This piece is the removable near cheek of a robot's shoulder. It carries one end of the upper arm's axis. Datum: that axis at the turret's joint face; x forward, z up, in mm.

- Turret: M8 threads at x −70 and 14, z −139 and −121; 6 mm dowels at (−85, −130) and (29, −130); cable window 38 × 26 round (−28, −132); its rim below ends at z −152.
- Bearing 120 × 136 × 8, starting 5 outside the joint face; its outer ring must float 0.5. Seal 126 × 138 × 4 inside it.
- Cover: seat 18 outside the joint face; M4 screws at (0, 74.5), (±74.5, 0), (35, −82), (−84, −82), (29, −144), (−85, −144).
- Cable clamp: two M4 at x −51 and −5, z −82. Earth screw: M4 at (−71, −62).
- Outside flush with turret and cover, radius 80 round the axis.
- Radial load 2.3 kN.
- IP67; 400 a year.

The flush, drafted outline would be slow to mill from plate, so I sand-cast it in A356 and machine only faces and holes. Tumbling breaks the edges.

Everything round the axis opens from the joint face: 138 mm for the seal, 4 deep, then 136 for the bearing, to 13.5 deep. A 132 mm lip stops the outer ring after its 0.5 mm of float. Bearing seat, joint face and dowel holes are cut in one set-up, so the axis stays true to the turret. About 10 mm of metal remains round the bore.

The load acts 130 mm above the dowels: 2.3 kN × 130 / 114 = 2.6 kN up or down on each. One also takes the 2.3 kN itself, which makes 3.5 kN, if the screws' friction gave nothing. One dowel sits in a hole and the other in a short slot that points at it, so their spacing can't jam.

The M8 heads sit 9 mm from the joint face in counterbores, 1 mm below the cover's seat. The foot stops 1 mm above the turret's rim.

The part in CadQuery (millimetres):

```python
"""Shoulder bracket. The origin is on the floor, on the turret's turning axis; the brief's datum lies at (28, -57, 392), and the cover's side faces -y."""

import math
import cadquery as cq

J2_X, J2_Z = 28, 392  # the upper arm's axis (J2), from the turret's turning axis (J1) and from the floor
PITCH = {4: 0.7}
CLEAR = {8: 9}
HEAD = {8: 13}  # ISO 4762
POINT = 140  # drill point
LEAD = 0.5  # lead-in chamfer of seats
FIT = 0.02  # the dowel's slot is this much wider than the dowel
FLOAT, BEARING_LIP = 0.5, 2  # a support bearing's outer ring floats this far before the lip of its seat, which stands in by this
SEAM = 1  # gap between the foot and the turret's rim

J2_NEAR_SEAL = (126, 138, 4)
J2_BEARING = (120, 136, 8)
SADDLE_HOLES = 30 + 16
SADDLE_T = 1.5
SKIRT_TOP = 240
SHOULDER_R = 80
CHEEK_Y = 57
BRACKET_Y = -75
SIDE_DRAFT = math.tan(math.radians(1))  # both ways from y = 0
# z, rear, front, near, radius, centre, far, near_corner, far_corner
SHOULDER_ROWS = [(240, -73.5, 73.5, 99.7, 99.7, 0, 99.7, 4, 4), (256, -70, 69.5, 99.7, 100, 0, 99.7, 4, 4), (273, -68, 68.5, 100.5, 104, 0, 99.7, 5, 4),
                 (290, -66.5, 69, 104, 118, 1, 99.7, 7, 5), (305, -65, 71, 111, 150, 3, 99.7, 10, 6), (320, -63, 75.5, 118.5, 215, 7, 101.5, 13, 7),
                 (335, -60.5, 85, 122.5, 310, 13, 104, 15, 8), (350, -57.5, 96.2, 123.5, 400, 20, 105.5, 16, 9), (364, -54.5, 102.9, 123.3, 440, 25, 106, 16, 9),
                 (378, -52.6, 106.8, 123.1, 450, 27.5, 106, 16, 9), (J2_Z, J2_X - SHOULDER_R, J2_X + SHOULDER_R, 123, 450, J2_X, 106, 16, 9)]
PASSAGE = (38, 26, 260)  # harness window: width, height, middle
HUB_Y, SEAL_LAND = 56, 6  # half width of the upper arm's hub; length of the seal land on its end, which the bearing follows

# the bore's steps from the inner face, (diameter, depth): the seal, the seat of the bearing's outer ring, and a lip
SHOULDER_BORE = [(J2_NEAR_SEAL[1], J2_NEAR_SEAL[2]),
                 (J2_BEARING[1], HUB_Y + SEAL_LAND + J2_BEARING[2] + FLOAT - CHEEK_Y),
                 (J2_BEARING[1] - 2 * BEARING_LIP, -BRACKET_Y - CHEEK_Y)]
SHOULDER_BOLTS = [(x, z) for x in (-42, 42) for z in (253, 271)]
SHOULDER_BOLT_GRIP = 9
SHOULDER_DOWELS = [(x, 262) for x in (-57, 57)]
DOWEL_D = 6
DOWEL_DEPTH = 10
DOWEL_SLOT = 1.5
SHOULDER_COVER_BOLTS = [(57, 248), (63, 310), (J2_X + 74.5, J2_Z), (J2_X, J2_Z + 74.5), (J2_X - 74.5, J2_Z), (-56, 310), (-57, 248)]
SHOULDER_SADDLE_BOLTS = [(SADDLE_HOLES / 2, 310), (-SADDLE_HOLES / 2, 310)]
TURRET_EARTH_BOLT = [(-43, 330)]


def turned(profile, at):
    """A solid of revolution about the line along y through a point, from (radius, y) corners."""
    return cq.Workplane("XY", origin=at).polyline(profile).close().revolve(360, (0, 0), (0, 1))


def tapped(m, length, grip):
    """A tapped hole from the outer face: the thread at its major diameter, then the tap drill and its point."""
    thread = length - grip + 2 * PITCH[m]
    drilled = thread + 2 * PITCH[m]
    core = (m - PITCH[m]) / 2
    tip = drilled + core / math.tan(math.radians(POINT / 2))
    return turned([(0, -0.1), (m / 2, -0.1), (m / 2, thread), (core, thread), (core, drilled), (0, tip)], (0, BRACKET_Y, 0))


def shoulder_section(z, rear, front, near, radius, centre, far, near_corner, far_corner):
    """The turret's outline at one height: drafted flanks, a crown on each side, round corners."""
    edges = []
    for way, x in ((1, front), (-1, rear)):
        for side, y, r in ((-1, near, near_corner), (1, far, far_corner)):
            flank, middle = cq.Vector(x, 0), cq.Vector(centre, y - radius)
            normal = cq.Vector(way, SIDE_DRAFT).normalized()
            along = cq.Vector(-way * SIDE_DRAFT, 1).normalized()
            start = flank - normal * r - middle
            s = start.dot(along)
            hub = flank - normal * r + along * (math.sqrt(s ** 2 - start.Length ** 2 + (radius - r) ** 2) - s)
            out = (hub - middle).normalized()
            flat = [flank, hub + normal * r, hub + (normal + out).normalized() * r, hub + out * r,
                    middle + (out + cq.Vector(0, 1)).normalized() * radius, middle + cq.Vector(0, radius)]
            p = [cq.Vector(q.x, side * q.y, z) for q in flat]
            edges += [cq.Edge.makeLine(p[0], p[1]), cq.Edge.makeThreePointArc(*p[1:4]), cq.Edge.makeThreePointArc(*p[3:6])]
    return cq.Wire.assembleEdges(edges)


# the turret's skin up to J2, between the bracket's two faces
foot = SKIRT_TOP + SEAM
slab = (
    cq.Workplane("YZ")
    .polyline([(-CHEEK_Y, foot), (-CHEEK_Y, 500), (BRACKET_Y, 500), (BRACKET_Y, foot + 0.4)])
    .close()
    .extrude(120, both=True)
)
skin = cq.Solid.makeLoft([shoulder_section(*row) for row in SHOULDER_ROWS])
bracket = cq.Workplane(obj=skin).intersect(slab)

# the drafted round top, turned about J2
top = (
    cq.Workplane("XY", origin=(J2_X, 0, J2_Z))
    .polyline([
        (0, -CHEEK_Y),
        (SHOULDER_R - CHEEK_Y * SIDE_DRAFT, -CHEEK_Y),
        (SHOULDER_R + BRACKET_Y * SIDE_DRAFT, BRACKET_Y),
        (0, BRACKET_Y),
    ])
    .close()
    .revolve(180, (0, 0), (0, -1))
)
bracket = bracket.union(top)

# harness window
passage = (
    cq.Workplane("XZ", origin=(0, -45, PASSAGE[2] + 2))
    .rect(*PASSAGE[:2])
    .extrude(42)
    .edges("|Y")
    .fillet(8)
)
bracket = bracket.cut(passage)

# stepped bore
profile, reached = [(0, 0.1), (SHOULDER_BORE[0][0] / 2 + LEAD, 0.1)], 0
for d, depth in SHOULDER_BORE:
    profile += [(d / 2 + LEAD, -reached), (d / 2, -reached - LEAD), (d / 2, -depth)]
    reached = depth
bracket = bracket.cut(turned([*profile, (0, -reached)], (J2_X, -CHEEK_Y, J2_Z)))

# clearance holes, with counterbores for the heads
bracket = (
    bracket.copyWorkplane(cq.Workplane("XZ", origin=(0, BRACKET_Y, 0)))
    .pushPoints(SHOULDER_BOLTS)
    .cboreHole(CLEAR[8], math.ceil(HEAD[8] + 0.5), -BRACKET_Y - CHEEK_Y - SHOULDER_BOLT_GRIP)
)

# tapped holes
for hole, spots in (
    (tapped(4, 12, 5), SHOULDER_COVER_BOLTS),
    (tapped(4, 8, SADDLE_T), SHOULDER_SADDLE_BOLTS),
    (tapped(4, 6, 0.8), TURRET_EARTH_BOLT),
):
    for x, z in spots:
        bracket = bracket.cut(hole.translate((x, 0, z)))

# reamed hole, drilled a little deeper
(x, z), second = SHOULDER_DOWELS
core = DOWEL_D / 2 - 0.1
floor = DOWEL_DEPTH + 1
tip = floor + core / math.tan(math.radians(POINT / 2))
bracket = bracket.cut(
    turned([(0, 0), (DOWEL_D / 2, 0), (DOWEL_D / 2, -DOWEL_DEPTH), (core, -DOWEL_DEPTH), (core, -floor), (0, -tip)], (x, -CHEEK_Y, z))
)

# a bracket's second dowel lies in a slot that points at the first
bracket = bracket.cut(
    cq.Workplane("XZ", origin=(0, -CHEEK_Y, 0))
    .center(*second)
    .slot2D(DOWEL_SLOT + DOWEL_D + FIT, DOWEL_D + FIT)
    .extrude(DOWEL_DEPTH)
)

result = bracket
```
